Two gas tubes run from back to front under the roof of an incubator chamber, one beside each side wall. Each is held by a soft grommet in the back wall and would droop at its free end. Design the support for that end; one part should serve both sides.

Take the tube's axis as datum. The tube is 8 mm in diameter, weighs about 0.1 kg and is pushed through the support from behind. The side wall, 1.5 mm 304L, is 24 mm from the axis. It is flat up to 7 mm above the axis, where the 32 mm corner to the roof begins. The support stands 74 mm behind the chamber's front edge, 455 mm from the grommet.

It sees humid air at 37 °C, dry heat of 130 °C, and a hand with a cloth and 70% ethanol. Quantity: 1,600 a year.

An eye on a short arm is enough, since it carries only about half of a 1 N tube. It is laser cut from 1.5 mm 304L, bent once and tumbled. The low-carbon grade matches the wall, to which it is welded.

The arm is 32 mm long from the wall and ends 8 mm past the tube's axis, with 5 mm corners so that a cloth doesn't catch. Its 8.5 mm hole gives the tube 0.5 mm play, so it can be pushed through from behind, and leaves 2.75 mm of metal above and below.

The foot is 14 mm high, 7 mm each way from the axis. It therefore ends where the wall's flat ends; a higher foot would ride up on the corner and leave a gap under the weld.

The part is symmetrical about the tube's level. Turned round, it fits the other wall, with its foot pointing to the back instead of the front.

CAD program (FreeCAD, mm):

```python
"""Tube holder.

The tube's axis is Z, Y is up and the side wall is at x1.
The foot's height is y1 - y0; "height" is its length along the tube.
"""

import FreeCAD as App
import Part
from FreeCAD import Vector

T = 1.5
ROOM_W = 514
WALL = ROOM_W / 2
TUBE_X = 233


def fillet(shape, radius, centres):
    """Round the edges that have their middles at the given points."""
    edges = [e for e in shape.Edges if any(e.CenterOfMass.distanceToPoint(c) < 1e-3 for c in centres)]
    return shape.makeFillet(radius, edges)


x0, x1 = -8, WALL - TUBE_X
y0, y1 = -7, 7
height = 14

# L-shaped section, extruded across the width
section = Part.makePolygon([
    Vector(x0, y0, 0),
    Vector(x1, y0, 0),
    Vector(x1, y0, height),
    Vector(x1 - T, y0, height),
    Vector(x1 - T, y0, T),
    Vector(x0, y0, T),
    Vector(x0, y0, 0),
])
holder = Part.Face(section).extrude(Vector(0, y1 - y0, 0))

# Bend, outside and inside
holder = fillet(holder, 2 * T, [Vector(x1, 0, 0)])
holder = fillet(holder, T, [Vector(x1 - T, 0, T)])

# Rounded end
holder = fillet(holder, 5, [Vector(x0, y0, T / 2), Vector(x0, y1, T / 2)])

# Hole for the tube
holder = holder.cut(Part.makeCylinder(8.5 / 2, 12, Vector(0, 0, -6)))

result = holder
Part.show(result)
```
